A force sensor and its amplifier ride on a flat plate along an arm-training table, and need a black cover that never touches the sensor's loaded side; 300 a year, indoors, wiped clean. From the sensor's axis and the plate's underside (y to the rear), the 6 mm plate is a disc of 48.5 mm radius joined to a rectangle of x = ±108.5, y = 21.5 to 82.5, its corners rounded to 2.5 mm, with M3 threads 3 mm up in both ends at y = 52 and in the disc's front; the sensor, 80 mm across, reaches 41 mm up, and a 46 mm flange on it, which the cover must pass over, reaches 47 mm. An arm swings 49 mm up, a fixed surface slides past 3 mm below the plate, and a 10 mm lamp belongs in the roof at (16, 68).

The cover follows the plate's outline: a long box 224 mm wide with a round boss over the sensor. This deep, closed shape with an even 3 mm wall suits an injection moulding in ABS, and the part is small enough for a modest tool. The sides have 1° of draft.

The roof ends 47 mm up, 2 mm under the swinging arm. The rim hangs 1 mm below the plate, which hides its edge and stays 2 mm off the surface below.

A 51 mm roof hole leaves 2.5 mm all round the flange. The cover lifts off over it, and no force from the flange can bypass the sensor through the cover.

The plate locates the rim with about 0.5 mm of play, and a 1 mm chamfer inside guides it on. Three side screws hold it; the one in the boss keeps it from tipping. Their holes are drilled after moulding, so the tool needs no slides.

The part in CadQuery (millimetres):

```python
"""Carriage housing. z = 0 is its rim, 1 mm below the plate's underside, and y = 0 lies 22 mm behind the sensor's axis; SHELL_Z, SHELL_TOP and SEAT_Z are heights above the table."""

import cadquery as cq

WALL = 3  # of sides and roof
CLEAR = {3: 3.4, 4: 4.5, 5: 5.5, 6: 6.6, 8: 9}
GRIP_Y = -22
SHELL_X, SHELL_FRONT, SHELL_REAR, SHELL_BOSS, SHELL_Z, SHELL_TOP, SHELL_SCREW_Y = 112, -4, 64, 52, 88, 136, 30
STATUS_AT = (16, 46)
SEAT_Z = 89
SEAT_T = 6
RIM_LEAD_IN = 1  # inside the housing's rim
POST_FLANGE = 46
ROOF_HOLE = POST_FLANGE + 5  # the housing lifts off over the flange, and all load goes through the sensor
MOULD_DRAFT = 1
LAMP_HOLE = 10.2


def bore(place, d, depth):
    """The tool for a hole below the given place."""
    return cq.Workplane(place).circle(d / 2).extrude(-depth)


def facing(at, way):
    """A place whose z points along way."""
    return cq.Plane(origin=at, normal=way)


def housing_plan(inset):
    front = SHELL_FRONT + inset
    return (
        cq.Sketch()
        .push([(0, (SHELL_FRONT + SHELL_REAR) / 2)])
        .rect(2 * (SHELL_X - inset), SHELL_REAR - SHELL_FRONT - 2 * inset)
        .reset()
        .vertices()
        .fillet(6 - inset)
        .reset()
        .push([(0, GRIP_Y)])
        .circle(SHELL_BOSS - inset)
        .reset()
        .clean()
        .vertices(cq.selectors.BoxSelector((-SHELL_BOSS, front - 0.1, -1), (SHELL_BOSS, front + 0.1, 1)))
        .fillet(10 + inset)
        .reset()
    )


def housing_fixings(end, nose, z):
    """One at each end, and one in the nose that keeps the housing from tipping."""
    return [facing((s * end, SHELL_SCREW_Y, z), (s, 0, 0)) for s in (-1, 1)] + [facing((0, GRIP_Y - nose, z), (0, -1, 0))]


def housing_solid(t):
    return (
        cq.Workplane("XY")
        .placeSketch(housing_plan(t))
        .extrude(SHELL_TOP - SHELL_Z - t, taper=MOULD_DRAFT)
        .faces(">Z")
        .edges()
        .fillet(3.5 - t)
    )


def housing_moulding():
    housing = housing_solid(0).cut(housing_solid(WALL))
    rim = housing.faces("<Z").val().innerWires()[0]
    housing = housing.newObject(rim.Edges()).chamfer(RIM_LEAD_IN)
    roof = SHELL_TOP - SHELL_Z
    return (
        housing
        .cut(bore(facing((0, GRIP_Y, roof), (0, 0, 1)), ROOF_HOLE, WALL))
        .cut(bore(facing((*STATUS_AT, roof), (0, 0, 1)), LAMP_HOLE, WALL))
    )


def housing_ends():
    return housing_fixings(SHELL_X - 0.03, SHELL_BOSS - 0.03, SEAT_Z + SEAT_T / 2 - SHELL_Z)


housing = housing_moulding()
for place in housing_ends():
    housing = housing.cut(bore(place, CLEAR[3], WALL + 1))

result = housing
```
